Under a drone, 14 kg of survey instruments hang from this piece, 200 of which are needed a year. Four steel posts with M4 threads come down to it at 82 mm fore and aft and 45 mm to each side of the centre, and leg clamps end 1.5 mm above the posts' lower ends, at 60 and 45 mm. The instruments' four M4 screws come from below on a 100 mm square with one corner forward, so 70.7 mm from the centre. A 5 g landing pulls down with 14 x 9.81 x 5 = 687 N, cooling air from the body must get out past the piece, and it has to come off without tools.

A flat disc, 206 mm across, reaches all eight fixing points and leaves 7 mm of metal outside the post holes. It is laser cut from 3 mm sheet, with no tooling to pay for.

Threads in 3 mm aluminium would wear, so the payload screws go into steel clinch nuts in 5.4 mm holes. The nuts sit on top, and the load draws them into the plate. They need a sheet soft enough to flow into their shanks. 6061-T6 is; 7075-T6 is too hard.

The middle is open for air: 126 mm square with 12 mm corners, or 158 cm2. The nuts face the flat sides of the opening, with 7.7 mm from centre to edge. The 4.5 mm post holes take thumb screws. I estimate up to 180 MPa beside those screws at 5 g, against 240; a load test must confirm it.

The part in FreeCAD (millimetres):

```python
"""Belly plate. Carries the payload on four clinch nuts, and is soft enough to flow into their shanks. The cooling air leaves through its middle."""

import math
import FreeCAD as App
import Part
from FreeCAD import Vector


def sin(degrees):
    return math.sin(math.radians(degrees))


def cos(degrees):
    return math.cos(math.radians(degrees))


CLEAR = {2.2: 2.5, 2.5: 2.9, 3: 3.4, 4: 4.5}  # clearance holes
PLATE_T = 3
NUT_SHANK = {3: 4.2, 4: 5.4}
SQUARE = (0, 90, 180, 270)
CLAMP_Y = 45
GEAR_X = 82
GEAR_HOLES = [(fore * GEAR_X, y) for fore in (-1, 1) for y in (-CLAMP_Y, CLAMP_Y)]
BELLY_PLATE_D, BELLY_PLATE_T, BELLY_OPENING_W, BELLY_OPENING_CORNER, PAYLOAD_SQUARE = 206, PLATE_T, 126, 12, 100


def on_circle(diameter, angles):
    return [(diameter / 2 * cos(a), diameter / 2 * sin(a)) for a in angles]


PAYLOAD_HOLES = on_circle(PAYLOAD_SQUARE * math.sqrt(2), SQUARE)

plate = Part.makeCylinder(BELLY_PLATE_D / 2, BELLY_PLATE_T)

opening = Part.makeBox(BELLY_OPENING_W, BELLY_OPENING_W, BELLY_PLATE_T,
                       Vector(-BELLY_OPENING_W / 2, -BELLY_OPENING_W / 2, 0))
corners = [e for e in opening.Edges if e.BoundBox.ZLength > BELLY_PLATE_T / 2]
plate = plate.cut(opening.makeFillet(BELLY_OPENING_CORNER, corners))

for holes, d in ((GEAR_HOLES, CLEAR[4]), (PAYLOAD_HOLES, NUT_SHANK[4])):
    for x, y in holes:
        plate = plate.cut(Part.makeCylinder(d / 2, BELLY_PLATE_T, Vector(x, y, 0)))

result = plate
Part.show(result)
```
